Three upright drive blocks of a hanging delta robot need one member that ties their lower ends together; 300 are wanted a year. From the robot's centre, each block's end is 156 mm radially by 74 mm across, centred 140 mm out and 76 mm to one side of its radial line, repeated every 120°. It has M10 threads at ±60 and ±22 mm, tightened to 40 Nm, and two 10 mm dowels at ±40 mm that stand out 11 mm. A block pushes sideways with up to 1 kN. Arms 50 mm thick swing down along the radial lines, no nearer the centre than 115 mm. A later rotary axis drops in from above at the centre: 80 mm flange, 5 mm thick, 60 mm body, eight M4 screws on 70 mm. An 18 mm hose passes beside it. The underside is wiped clean, so nothing may stand proud.

The arms need open space between the blocks, so the plate is a three-pointed star. Its tips match the block ends, and its edges between them lie 75 mm from the centre, 40 mm clear of a lowered arm.

It is 6061-T6, 20 mm thick, routed from a plasma-cut blank. The 10.5 mm counterbores hide the M10 heads and leave 9.5 mm under them. At 40 Nm a screw clamps with about 20 kN, so four hold 4 × 20 × 0.15 = 12 kN by friction against 1.

The plate must go over six dowels on three separate blocks at once. Their holes are therefore drilled 10.2 mm, 12 mm deep, and only place it roughly.

The centre has a 60 mm bore in an 80 mm seat, 5 mm deep, with eight M4 threads. The hose gets a 20 mm hole, countersunk on both faces. There are also two groups of four M6 threads.

The model, in FreeCAD:

```python
"""Bottom plate."""

import math
import FreeCAD as App
import Part
from FreeCAD import Vector

DRIVES = (0, 120, 240)
AXIS_R = 140                        # centre line to drive axis
ARM_GAP = 39                        # plane of the arm to the block's output face
BLOCK_W = 156
BLOCK_T = 74
BOTTOM_T = 20
WEB = 75                            # centre line to the straight edges between the tips
INSIDE_R, TIP_R = 7, 1
EDGE = 0.5
SCREW_X, SCREW_Y = 60, 22           # frame screws, from the middle of a block's end
FRAME_M = 10
DOWEL_D, DOWEL_X = 10, 40
DOWEL_IN_PLATE = 12
WRIST_BORE, WRIST_SEAT, WRIST_SEAT_DEPTH = 60, 80, 5  # takes the optional fourth axis
WRIST_M, WRIST_PCD, WRIST_SCREWS = 4, 70, 8
PAD_M, PAD_PITCH, PAD_AT, PAD_ANGLES = 6, 20, (65, -5), (180, 300)
HOSE_D, HOSE_AT = 20, (52, 51)
TIP_X = AXIS_R + BLOCK_W / 2
BLOCK_Y = -ARM_GAP - BLOCK_T / 2
CLEARANCE = {2.5: 2.9, 3: 3.4, 4: 4.5, 5: 5.5, 6: 6.6, 8: 9, 10: 11}
COUNTERBORE = {4: (8, 4.5), 8: (15, 9), 10: (18, 10.5)}
FREE = 0.2                          # drilled, in the bottom plate, which goes over the dowels of three blocks at once
UP, DOWN = Vector(0, 0, 1), Vector(0, 0, -1)


def polar(r, angle):
    return r * math.cos(math.radians(angle)), r * math.sin(math.radians(angle))


def turned(point, angle):
    p = App.Rotation(UP, angle).multVec(Vector(point[0], point[1], 0))
    return p.x, p.y


def bolt_circle(pcd, count, start=0):
    return [polar(pcd / 2, start + k * 360 / count) for k in range(count)]


def four(x, y):
    return [(x, y), (-x, y), (-x, -y), (x, -y)]


def on_tips(points):
    """Places on a block's end, as they lie on all three tips of a star plate."""
    return [turned((AXIS_R + x, BLOCK_Y + y), angle) for angle in DRIVES for x, y in points]


FRAME_SCREWS = four(SCREW_X, SCREW_Y)
DOWELS = [(-DOWEL_X, 0), (DOWEL_X, 0)]
PAD_HOLES = [turned((PAD_AT[0] + x, PAD_AT[1] + y), angle) for angle in PAD_ANGLES for x, y in four(PAD_PITCH / 2, PAD_PITCH / 2)]
WRIST_HOLES = bolt_circle(WRIST_PCD, WRIST_SCREWS)


def star_corners():
    """The star plate's outline, anticlockwise, as (x, y, corner radius)."""
    back = ARM_GAP + BLOCK_T
    heel = (back * math.sin(math.radians(60)) - WEB) / math.cos(math.radians(60))
    tip = [((heel, -back), 0), ((TIP_X, -back), TIP_R), ((TIP_X, -ARM_GAP), TIP_R), ((WEB, -ARM_GAP), INSIDE_R)]
    return [(*turned(point, angle), r) for angle in DRIVES for point, r in tip]


def star(thickness):
    corners = star_corners()
    points = [Vector(x, y, 0) for x, y, r in corners]
    solid = Part.Face(Part.makePolygon(points + points[:1])).extrude(Vector(0, 0, thickness))
    for radius in (INSIDE_R, TIP_R):
        middles = [Vector(x, y, thickness / 2) for x, y, r in corners if r == radius]
        edges = [e for e in solid.Edges if any(e.CenterOfMass.distanceToPoint(m) < 0.01 for m in middles)]
        solid = solid.makeFillet(radius, edges)
    return solid


def bores(points, d, z, length):
    return [Part.makeCylinder(d / 2, length, Vector(x, y, z)) for x, y in points]


def countersinks(points, d, top_d, z, direction):
    """90 degree countersinks, from top_d at z to d, going in along direction."""
    return [Part.makeCone(top_d / 2, d / 2, (top_d - d) / 2, Vector(x, y, z), direction) for x, y in points]


def counterbored(points, size, through):
    """Screw holes with the heads let in from below."""
    head_d, head_depth = COUNTERBORE[size]
    return bores(points, CLEARANCE[size], 0, through) + bores(points, head_d, 0, head_depth)


floor = BOTTOM_T - WRIST_SEAT_DEPTH
centre = [(0, 0)]

plate = star(BOTTOM_T)
rims = [e for e in plate.Edges if abs(e.CenterOfMass.z - BOTTOM_T / 2) > BOTTOM_T / 2 - 0.01]
plate = plate.makeChamfer(EDGE, rims)

wrist = bores(centre, WRIST_BORE, 0, BOTTOM_T) + bores(centre, WRIST_SEAT, floor, WRIST_SEAT_DEPTH)
wrist += countersinks(centre, WRIST_BORE, WRIST_BORE + 2 * EDGE, 0, UP)
wrist += countersinks(centre, WRIST_SEAT, WRIST_SEAT + 2 * EDGE, BOTTOM_T, DOWN)
plate = plate.cut(wrist)

plate = plate.cut(bores(WRIST_HOLES, WRIST_M, 0, floor))
plate = plate.cut(bores(PAD_HOLES, PAD_M, 0, BOTTOM_T))

hose = bores([HOSE_AT], HOSE_D, 0, BOTTOM_T)
for z, direction in ((BOTTOM_T, DOWN), (0, UP)):
    hose += countersinks([HOSE_AT], HOSE_D, HOSE_D + 2 * EDGE, z, direction)
plate = plate.cut(hose)

plate = plate.cut(counterbored(on_tips(FRAME_SCREWS), FRAME_M, BOTTOM_T))

dowels = bores(on_tips(DOWELS), DOWEL_D + FREE, BOTTOM_T - DOWEL_IN_PLATE, DOWEL_IN_PLATE)
dowels += countersinks(on_tips(DOWELS), DOWEL_D + FREE, DOWEL_D + 2 * EDGE, BOTTOM_T, DOWN)
plate = plate.cut(dowels)

result = plate.removeSplitter()
Part.show(result)
```
